This part closes the rear of a servo motor, holds the rear bearing and carries the encoder. Zero is the frame's rear face; positive is rearward, in mm.

- Frame: seat 121 H7, 7 deep; four M4 threads at (±36.8, ±58).
- Steel bearing sleeve, 44.08 across, from −6.5 to 9. A 39 × 30 spring washer presses on a floor at 9 with 120 N.
- Encoder carrier, seated at 13: pilot 19.9 × 3.5, peg 2.9 × 1.5 at 22 above the axis, two M3 at ±25 sideways, reaching in 6.6.
- Cover: bore 76, 6.5 deep, its face at 7; four M4 on a 94 circle, diagonal, reaching in 7.

A plug inside the motor reaches back to −6.4, up to 52 from the axis. Keep the diagonals free beyond a radius of 66 for bolt drivers. The bearing carries 256 N. Both joints must hold IP65. We need 30,000 a year; cast walls may be 7 thick at most.

At 30,000 a year the bracket is pressure die-cast in A380, with main walls of 4 to 5 mm, and its fits are turned.

The front spigot measures 120.98 mm, so it centres the bearing in the frame with little play. The rear one is 75.92 mm. Each has a groove 2.7 mm wide that squeezes a 2 mm O-ring cord to 1.5.

The sleeve sits in a 54 mm hub bored 44 H7, 0.04 to 0.09 mm tight. Ribs 3 mm thick tie the hub to the outer ring. They begin at −3 and the cover's screw bosses at −5, so both clear the plug.

The cover's M4 threads lie outside its O-ring. They end blind in cast bosses, so water cannot follow them into the motor. Four lugs at the rim take the frame's screws, away from the diagonals, and the 125 mm rim leaves the bolt drivers free. A 20 mm passage takes the encoder's pilot, and a small hole beside it takes the peg.

The model, in CadQuery:

```python
"""Rear bracket."""

from math import atan2, cos, degrees, hypot, radians, sin
import cadquery as cq

FRAME_END_Z = 93
SHORT_DRAFT = 3
STOCK = 0.5
INNER_RIB_W = 3
SEAT_D = 121
SEAT_PLAY = 0.02
TIE_X = 36.8
TIE_Y = 58
REAR_W = 12
REAR_Z = 88
SLEEVE_D = 44
WAVE_GAP = 2
O_GROOVE_W = 2.7
O_GROOVE_DEPTH = 1.5
O_LAND = 1.8
LEAD_IN, SPIGOT_PLAY = 0.5, 0.08
BRACKET_D, BRACKET_RIM_T, BRACKET_H, BRACKET_WALL = 125, 4, 7, 4.5
SPIGOT_L, SPIGOT_BORE, JOINT_FACE_D = 6.5, 111, 105
LUG_D, REAR_HUB_D, PASSAGE_D, WASHER_STOP_D = 8.6, 54, 20, 28
COVER_SEAT_D = 76
COVER_SPIGOT_L = 6
COVER_CIRCLE = 94
M4_CLEAR = 4.5
COVER_THREAD = 8.5
CARRIER_THREAD = 8
CARRIER_SCREWS = 50
CLOCK_Y, CLOCK_D, CLOCK_L = 22, 3, 1.5  # a peg under the carrier clocks it in the bracket


def polar(radius, angle):
    return radius * cos(radians(angle)), radius * sin(radians(angle))


def corners(x, y):
    return [(x, y), (-x, y), (-x, -y), (x, -y)]


def diagonals(circle):
    return [polar(circle / 2, 45 + 90 * k) for k in range(4)]


def revolved(*points):
    """A profile of (radius, z) revolved about Z."""
    return cq.Workplane("XZ").polyline(points).close().revolve(360, (0, 0, 0), (0, 1, 0))


def level(z):
    return cq.Workplane("XY", origin=(0, 0, z))


def bosses(points, z, bottom_r, top_r, height):
    """Drafted bosses that stand on z."""
    cone = cq.Solid.makeCone(bottom_r, top_r, height)
    return level(z).pushPoints(points).eachpoint(lambda loc: cone.moved(loc), True)


BRACKET_TOP = BRACKET_H + COVER_SPIGOT_L
BRACKET_FLOOR = REAR_Z + REAR_W + WAVE_GAP - FRAME_END_Z


def cast_bracket():
    """The rear bracket as it leaves the die; a skin still closes the middle."""
    spigot, nose, hub, seat = SEAT_D / 2 + STOCK, COVER_SEAT_D / 2 + STOCK, REAR_HUB_D / 2, SLEEVE_D / 2 - STOCK
    front, inner, top = -SPIGOT_L - STOCK, BRACKET_H - BRACKET_WALL, BRACKET_TOP + STOCK
    body = revolved(
        (0, BRACKET_FLOOR - STOCK), (seat - 0.8, BRACKET_FLOOR - STOCK), (seat, front), (hub, front), (hub + 0.8, BRACKET_FLOOR - 1), (hub + 1.8, BRACKET_FLOOR),
        (nose - BRACKET_WALL - 1.5, BRACKET_FLOOR), (nose - BRACKET_WALL - 0.5, BRACKET_FLOOR - 1), (nose - BRACKET_WALL, inner + 1), (nose - BRACKET_WALL + 1, inner),
        (JOINT_FACE_D / 2, inner), (SPIGOT_BORE / 2 - 0.5, 0), (SPIGOT_BORE / 2, front), (spigot, front), (spigot + 0.3, -STOCK), (BRACKET_D / 2, -STOCK),
        (BRACKET_D / 2 - 0.3, BRACKET_RIM_T), (SPIGOT_BORE / 2 + 2, BRACKET_RIM_T), (JOINT_FACE_D / 2, BRACKET_H + STOCK),
        (nose + 0.3, BRACKET_H + STOCK), (nose, top), (0, top))
    # Lugs for the tie screws
    for x, y in corners(TIE_X, TIE_Y):
        inward = (SEAT_D / 2 + 1) / hypot(x, y)
        body = body.union(
            level(-STOCK)
            .pushPoints([(x * (1 + inward) / 2, y * (1 + inward) / 2)])
            .slot2D(hypot(x, y) * (1 - inward) + LUG_D, LUG_D, degrees(atan2(y, x)))
            .extrude(BRACKET_RIM_T + STOCK, taper=SHORT_DRAFT)
        )
    # Ribs, and bosses under the cover's and the carrier's screws
    for outside, root in ((SPIGOT_BORE + 2, inner + 1), (COVER_SEAT_D - BRACKET_WALL, BRACKET_FLOOR + 1)):
        body = body.union(
            level(-3)
            .polarArray((REAR_HUB_D - 2 + outside) / 4, 45, 360, 4)
            .rect((outside - REAR_HUB_D + 2) / 2, INNER_RIB_W)
            .extrude(root + 3, taper=-SHORT_DRAFT)
        )
    carrier = [(way * (CARRIER_SCREWS / 2 + 0.5), 0) for way in (1, -1)]
    return (
        body
        .union(bosses(diagonals(COVER_CIRCLE), -5, LUG_D / 2, LUG_D / 2 + 0.5, inner + 6))
        .union(bosses(carrier, BRACKET_FLOOR - 8, 3.6, 4.1, 9))
    )


def spigot_cut(diameter, play, tip, way):
    """A spigot from its tip: lead-in, land and O-ring groove, as (radius, z)."""
    r, near, far = (diameter - play) / 2, tip + way * O_LAND, tip + way * (O_LAND + O_GROOVE_W)
    floor = diameter / 2 - O_GROOVE_DEPTH
    return [(r - LEAD_IN, tip), (r, tip + way * LEAD_IN), (r, near), (floor, near), (floor, far), (r, far)]


BRACKET_BORE_CUT = [(SLEEVE_D / 2 + LEAD_IN, -SPIGOT_L), (SLEEVE_D / 2, LEAD_IN - SPIGOT_L), (SLEEVE_D / 2, BRACKET_FLOOR), (WASHER_STOP_D / 2, BRACKET_FLOOR),
                    (WASHER_STOP_D / 2, BRACKET_FLOOR + STOCK), (PASSAGE_D / 2, BRACKET_FLOOR + STOCK), (PASSAGE_D / 2, BRACKET_TOP)]

far = hypot(TIE_X, TIE_Y) + LUG_D
bracket = cast_bracket()
# Spigot, joint face, sleeve's seat and shaft passage
bracket = bracket.cut(revolved((0, -10), (0, BRACKET_TOP), *BRACKET_BORE_CUT[::-1], *spigot_cut(SEAT_D, SEAT_PLAY, -SPIGOT_L, 1), ((SEAT_D - SEAT_PLAY) / 2, 0), (far, 0), (far, -10)))
# Encoder seat, and the cover's spigot and joint face
bracket = bracket.cut(revolved((0, BRACKET_TOP), *spigot_cut(COVER_SEAT_D, SPIGOT_PLAY, BRACKET_TOP, -1), ((COVER_SEAT_D - SPIGOT_PLAY) / 2, BRACKET_H), (far, BRACKET_H), (far, 20), (0, 20)))
bracket = (
    bracket
    .copyWorkplane(level(BRACKET_RIM_T))
    .pushPoints(corners(TIE_X, TIE_Y))
    .hole(M4_CLEAR, BRACKET_RIM_T)
    .copyWorkplane(level(BRACKET_H))
    .pushPoints(diagonals(COVER_CIRCLE))
    .hole(4, COVER_THREAD)
    .copyWorkplane(level(BRACKET_TOP))
    .pushPoints([(way * CARRIER_SCREWS / 2, 0) for way in (1, -1)])
    .hole(3, CARRIER_THREAD)
    .copyWorkplane(level(BRACKET_TOP))
    .pushPoints([(0, CLOCK_Y)])
    .hole(CLOCK_D, CLOCK_L + 0.5)
)

result = bracket
```
